A solid-state relay that switches an oven's heaters carries 6.3 A and turns about 7.5 W into heat. It needs cooling inside the oven's base, where air drifts upward past the rear wall. The relay's metal foot is 60 x 45 mm, long side upright, with two M4 screws 47.6 mm apart. The rear wall is 1.52 mm steel with two 4.5 mm holes, one above the other and 58 mm apart, on the same centre line; screws come in from outside. The relay should face forward, away from the wall. Cheap dies are affordable, costly tools are not. We build 600 a year.

The same section is needed all along the height, so an extruded profile in 6063 fits, sawn to 76 mm. The die is cheap, and only four M4 holes remain to be drilled and tapped.

The profile is a T with fins. A 68 x 6 mm plate in front takes the relay's foot and spreads its heat. A 10 mm spine carries it to the wall, 28 mm behind, and is thick enough for the wall screws. Three fins of 2.5 mm on each side hang back from the plate and end 3 mm short of the wall. They stand upright with gaps of about 7 mm, so the rising air can pass.

Fins, plate and spine expose roughly 0.025 m². At 8 W/m²K, 7.5 W lifts them about 37 K over the air, before the steel wall takes its share.

The part in build123d (millimetres):

```python
"""Heat sink. Its spine is screwed to the rear wall (z = 0); z points forward, and y up along the fins. The solid-state relay sits on the front (z = 28)."""

import math
from build123d import *

DOWN = (0, 0, -1)
UP = (0, 0, 1)
SIDES = (-1, 1)
PITCH = {3: 0.5, 4: 0.7, 5: 0.8, 6: 1}
TAP_RUN_OUT = 3
SINK_W = 68
SINK_L = 76
SINK_H = 28
SINK_SCREWS = 58
SSR_SCREWS = 47.6


def at(x, y, z, way, across=None):
    """A place whose own z points along way, and whose own x along across."""
    return Plane((x, y, z), x_dir=across, z_dir=way).location


def turned(*profile):
    """A solid about z, from (diameter, z) points."""
    with BuildPart() as part:
        with BuildSketch(Plane.XZ):
            Polygon(*[(d / 2, z) for d, z in profile], align=None)
        revolve(axis=Axis.Z)
    return part.part


def drill_point(d):
    return d / 2 / math.tan(math.radians(59))


def tap_drill(d, pitch):
    return round(d - pitch, 1)


def tapped(d, pitch, depth, run_out=TAP_RUN_OUT, flat=False):
    """The room of a blind tapped hole, down from z = 0; the drill goes run_out pitches further."""
    core, floor = tap_drill(d, pitch), -round(depth + run_out * pitch, 1)
    return turned((0, 0), (0, floor if flat else floor - drill_point(core)), (core, floor), (core, -depth), (d, -depth), (d, 0))


SINK_BASE, SINK_SPINE, SINK_FIN, SINK_FINS, SINK_R, SINK_TAP = 6, 10, 2.5, (14, 23.4, 32.75), 1, 8.5


def heat_sink_section():
    with BuildSketch() as section:
        Rectangle(SINK_SPINE, SINK_H, align=(Align.CENTER, Align.MIN))
        with Locations((0, SINK_H)):
            Rectangle(SINK_W, SINK_BASE, align=(Align.CENTER, Align.MAX))
            with Locations([(s * x, 0) for s in SIDES for x in SINK_FINS]):
                Rectangle(SINK_FIN, SINK_H - 3, align=(Align.CENTER, Align.MAX))
        fillet(section.vertices(), SINK_R)
    return section.sketch


with BuildPart() as part:
    extrude(Plane.XZ * heat_sink_section(), SINK_L / 2, both=True)
    with Locations([at(0, s * SINK_SCREWS / 2, 0, DOWN) for s in SIDES] + [at(0, s * SSR_SCREWS / 2, SINK_H, UP) for s in SIDES]):
        add(tapped(4, PITCH[4], SINK_TAP), mode=Mode.SUBTRACT)

result = part.part
```
